A patrol robot's camera tilts on a shaft through a closed body of two shells. This one also holds the drive.

Datum: tilt axis and joint plane; depth from that plane, y up, x across.
- Shaft 25, in a 37 x 7 bearing at depth 78 and a 40 x 7 seal outside it. A hub turns at depth 96.
- Four ties at x ±56, y ±28: shoulders at depth 77, 7 mm spigots 3 long. They align both shells' bearings.
- Drive bracket at depth 77: M4 threads at x ±18, y −33 and −56; 4 mm dowels at x 0, y −36 and −58. It must slide 0.4 each way.
- Circuit board: M4 studs at x ±18, y 24 and 47.
- Pan spindle: flat at depth 12, underside at y −99, M5 screws at x ±18, y −92; its 28 mm collar, with a 25 x 2 O-ring in a groove at y −101.5, leaves downward. A fixed base lies at y −106.
- M12 x 1 vent.
- The second shell has the same outline. A 1.5 mm gasket between the two is squeezed to 1.2, so each joint face lies at depth 0.6.
- Clutch slips at 8.4 N m; 100 N push; rain. 120 a year.

A deep, thin-walled bowl with bosses on its floor is wasteful to mill: the block would weigh about 7 kg. I cast it in A356 in sand over a core. The second shell has the same outline, so one pattern serves both.

A 156 mm drum surrounds the shaft, and a column below it reaches the spindle. Walls are 4 to 6 mm, with draft. The drum ends at 95, 1 mm short of the hub, and the column at y −104, 2 mm above the base.

The bosses for bracket, board and ties end at depth 77, so one milled plane seats all three. The bearing seat and the tie holes are finished in one set-up, because the ties carry the alignment across to the other shell. The bearing seat is 0.012 under size for a press fit.

The bracket's screw holes are 4.8 mm, to let it slide into mesh. The floor holds half of a 28.1 mm bore that closes round the spindle's collar. Eight screw holes, for ties and bracket, pass through the drum's end wall. The screw heads alone don't keep rain out: at the end of the bracket's slide a 7 mm head laps its hole by only 0.7 mm, metal on metal. So neutral-cure silicone goes under all eight. The bracket's screws get theirs one at a time once the mesh is set, while the other three hold it; whoever sets the mesh again renews the silicone.

CAD program (CadQuery, mm):

```python
"""Head shell: the casting that both shells share, drilled further for drive, board, vent and spindle."""

import math
import cadquery as cq

PITCH = {3: 0.5, 4: 0.7, 5: 0.8, 6: 1, 8: 1.25}
CLEAR = {3: 3.4, 4: 4.5, 5: 5.5, 6: 6.6, 8: 9}
BEARINGS = {"6205": (25, 52, 15), "6805": (25, 37, 7), "698": (8, 19, 6)}
DRAFT = 1.5
DRUM_D = 156
DRUM_END = 95
COLUMN_D = 155
COLUMN_H = 104
SHELL_WALL = 4
SPLIT = 1.2
SHELL_PAD = 77
TILT_BEARING = 78
TIES = (112, 56)
LEDGE = 99
NECK_FLAT = 12
NECK_SCREWS = 36
NECK_H = 14
TIE_SPIGOT = (7, 3)
TILT_SEAT_D = BEARINGS["6805"][1] - 0.012  # M7 press fit
COLLAR_D = 28
NECK_BORE = COLLAR_D + 0.1
VENT_AT = (0, -88, 76.4)
VENT_D = 12
VENT_SEAT = 18
TILT_BOARD_IN = 9
MOUNT_HOLE = 4.8
MOUNT_X = 18
MOUNT_YS = (-33, -56)
DOWEL_YS, DOWEL_D, DOWEL_L, DOWEL_OUT, DOWEL_PRESS = (-36, -58), 4, 12, 5, 0.02
SIDES = (-1, 1)


def grid(size):
    return [(a * size[0] / 2, b * size[1] / 2) for a in SIDES for b in SIDES]


def drill(part, points, z, d, depth):
    """Blind holes upwards from height z."""
    return part.cut(cq.Workplane(origin=(0, 0, z)).pushPoints(points).circle(d / 2).extrude(depth))


def tap(part, points, z, d, depth):
    """A blind thread, with its core drilled three pitches deeper."""
    part = drill(part, points, z, d, depth)
    return drill(part, points, z, d - PITCH[d], depth + 3 * PITCH[d])


def sink(part, points, z, d, head, deep, depth):
    """Counterbored holes downwards from height z."""
    top = cq.Workplane(origin=(0, 0, z))
    return part.copyWorkplane(top).pushPoints(points).cboreHole(d, head, deep, depth)


def pair(pitch, y=0):
    return [(k * pitch / 2, y) for k in SIDES]


MOUNT_HOLES = [(side * MOUNT_X, y) for side in SIDES for y in MOUNT_YS]
DOWELS = [(0, y) for y in DOWEL_YS]
TILT_BOARD_FEET = [(-x, -TILT_BOARD_IN - y) for x, y in MOUNT_HOLES]  # above the shaft, in the shell that holds the drive


def drafted(r, length):
    return r - length * math.tan(math.radians(DRAFT))


def shell_form(wall, start):
    """Drum and column of one head shell from z = start, or the room in them."""
    r, end, floor = DRUM_D / 2 - wall, DRUM_END - 1.25 * wall, COLUMN_H - 1.4 * wall
    drum = (
        cq.Workplane("YZ")
        .polyline([(0, start), (drafted(r, start * 0.7), start), (drafted(r, end * 0.7), end), (0, end)])
        .close()
        .revolve(360, (0, 0, 0), (0, 1, 0))
        .faces(">Z")
        .edges()
        .fillet(3 if wall else 5)
    )
    column_r = COLUMN_D / 2 - wall - 0.5
    half = math.sqrt(column_r**2 - start**2)
    column = (
        cq.Workplane("XZ")
        .moveTo(-half, start)
        .threePointArc((0, column_r), (half, start))
        .close()
        .extrude(floor + 5)
    )
    lean = math.tan(math.radians(1.1))
    above_floor = (
        cq.Workplane("YZ")
        .polyline([(1, -5), (-floor - 5 * lean, -5), (-floor + 100 * lean, 100), (1, 100)])
        .close()
        .extrude(100, both=True)
    )
    return drum.union(column.intersect(above_floor))


def head_shell_casting(stock=0):
    """One shell as cast: y up, z along the tilt axis; stock is left on the joint face and the pads."""
    start, pad = SPLIT / 2 - stock, SHELL_PAD - stock
    room = shell_form(SHELL_WALL, start - 1)
    room = room.cut(cq.Workplane(obj=cq.Solid.makeCone(23, 23.6, DRUM_END - pad, cq.Vector(0, 0, pad))))
    boss = cq.Solid.makeCone(5.5, 6.2, DRUM_END - pad)
    room = room.cut(
        cq.Workplane(origin=(0, 0, pad))
        .pushPoints(MOUNT_HOLES + DOWELS + TILT_BOARD_FEET + grid(TIES))
        .eachpoint(lambda loc: boss.moved(loc), True)
    )
    # ribs that the spindle is screwed to
    rib = cq.Sketch().rect(11, 26).vertices().fillet(4)
    for x, y in pair(NECK_SCREWS, -LEDGE):
        room = room.cut(
            cq.Workplane(origin=(x, y, NECK_FLAT - stock)).placeSketch(rib).extrude(COLUMN_D / 2, taper=-1.1)
        )
    return shell_form(0, start).cut(room)


def ream(part, points, z, d, depth):
    part = drill(part, points, z, d, depth + 0.5)
    return drill(part, points, z, round(d - 0.2, 1), depth + 1.5)


def make_cover_shell():
    """The second shell. It holds only a bearing and its seal, and so goes on last, over the finished wiring."""
    seat, end = TILT_SEAT_D / 2, TILT_BEARING + BEARINGS["6805"][2]
    bearing_seat = (
        cq.Workplane("XZ")
        .polyline([
            (0, SHELL_PAD),
            (seat + 0.5, SHELL_PAD),
            (seat, SHELL_PAD + 0.5),
            (seat, end),
            (16.5, end),
            (16.5, DRUM_END - 7.5),
            (20, DRUM_END - 7.5),
            (20, DRUM_END - 0.5),
            (20.5, DRUM_END),
            (0, DRUM_END),
        ])
        .close()
        .revolve(360, (0, 0, 0), (0, 1, 0))
    )
    shell = head_shell_casting().cut(bearing_seat)
    shell = sink(shell, grid(TIES), DRUM_END, CLEAR[4], 8.5, 5, DRUM_END - SHELL_PAD)
    shell = ream(shell, grid(TIES), SHELL_PAD, *TIE_SPIGOT)  # in one set-up with the bearing's seat
    # ledge for the spindle's head
    ledge = (
        cq.Workplane(origin=(0, 10 - LEDGE, 0))
        .box(68, 20, NECK_FLAT, centered=(True, True, False))
        .edges("|Z")
        .fillet(4)
    )
    # half of the bore that closes on the spindle's O-ring
    neck = cq.Workplane("XZ", origin=(0, -COLUMN_H, 0)).circle(NECK_BORE / 2).extrude(-7)
    return shell.cut(ledge).cut(neck)


shell = make_cover_shell()
# silicone under these heads and the ties' keeps rain out
shell = sink(shell, MOUNT_HOLES, DRUM_END, MOUNT_HOLE, 8.5, 5, DRUM_END - SHELL_PAD)
shell = ream(shell, DOWELS, SHELL_PAD, DOWEL_D - DOWEL_PRESS, DOWEL_L - DOWEL_OUT)
shell = tap(shell, TILT_BOARD_FEET, SHELL_PAD, 4, 10)
shell = sink(shell, [VENT_AT[:2]], VENT_AT[2] + 2, VENT_D, VENT_SEAT, 2, 8)  # M12 x 1
shell = tap(shell, pair(NECK_SCREWS, NECK_H / 2 - LEDGE), NECK_FLAT, 5, 13)

result = shell
```
